- Gives a drone's moulded spray tank a threaded mouth for a bought cap.
- Tank neck: HDPE, 110 mm outside, wall 3 mm. Its flat top has a 90 mm hole and an outer edge rounded to 5 mm.
- Cap: thread 110 x 6 mm, from 3.8 to 16.5 mm below its floor; its skirt reaches 26.5 mm down.
- Gasket in the cap: foam ring, 104 mm outside, 6.5 mm wide, 4 mm thick, to be squeezed to 2.8 mm.
- The skirt must not touch the tank.
- The joint to the tank must be tight for good against crop chemicals.
- Filling is by hose or can: at least 80 mm clear.
- 300 a year.

A tank's moulded neck is not accurate enough for a thread and a sealing face, so both go on a separate ring. It is HDPE like the tank, because then it can be spin-welded on with no glue or seal between them. At 300 a year I turn and thread it from tube.

- The ring is 28 mm high. With the gasket squeezed, the cap's skirt reaches 23.7 mm down and stays 4.3 mm clear of the tank.
- The wall is 9 mm. That leaves a flat sealing face from 92 to 102.4 mm across under the gasket, inside the thread's root.
- A plain nose, 1 mm high, leads the cap onto the thread.
- A tongue of 89.6 mm, 2 mm long, centres the ring in the tank's hole while it is spun.
- The bore narrows to 86 mm at the foot, still wide enough for filling.

The part in CadQuery (millimetres):

```python
"""Filler ring."""

import cadquery as cq

NECK_D = 110
NECK_MOUTH = 90
FILLER_RING_L = 28
RING_WALL = 9
RING_TONGUE = 2
RING_NOSE = (3.8, 1)  # a plain lead under the thread's root: how much less in radius, how long


def turned(profile):
    """A solid of revolution from (radius, z)."""
    return cq.Workplane("XZ").polyline(profile).close().revolve(360, (0, 0), (0, 1))


def ring_bore(neck, mouth, length):
    """From the sealing face down to the tongue that centres the ring in the tank's mouth."""
    r, foot = neck / 2 - RING_WALL, mouth / 2 - RING_TONGUE
    return [(r, 0), (r, r - foot + 2 - length), (foot, 2 - length), (foot, -length - RING_TONGUE)]


def ring_nose(neck):
    r, (less, length) = neck / 2, RING_NOSE
    return [(r - less, 0), (r - less, -length), (r, -length)]


neck = NECK_D
mouth = NECK_MOUTH
length = FILLER_RING_L

ring = turned([*ring_bore(neck, mouth, length), (mouth / 2 - 0.2, -length - RING_TONGUE), (mouth / 2 - 0.2, -length), (neck / 2, -length),
               *ring_nose(neck)[::-1]])

result = ring
```
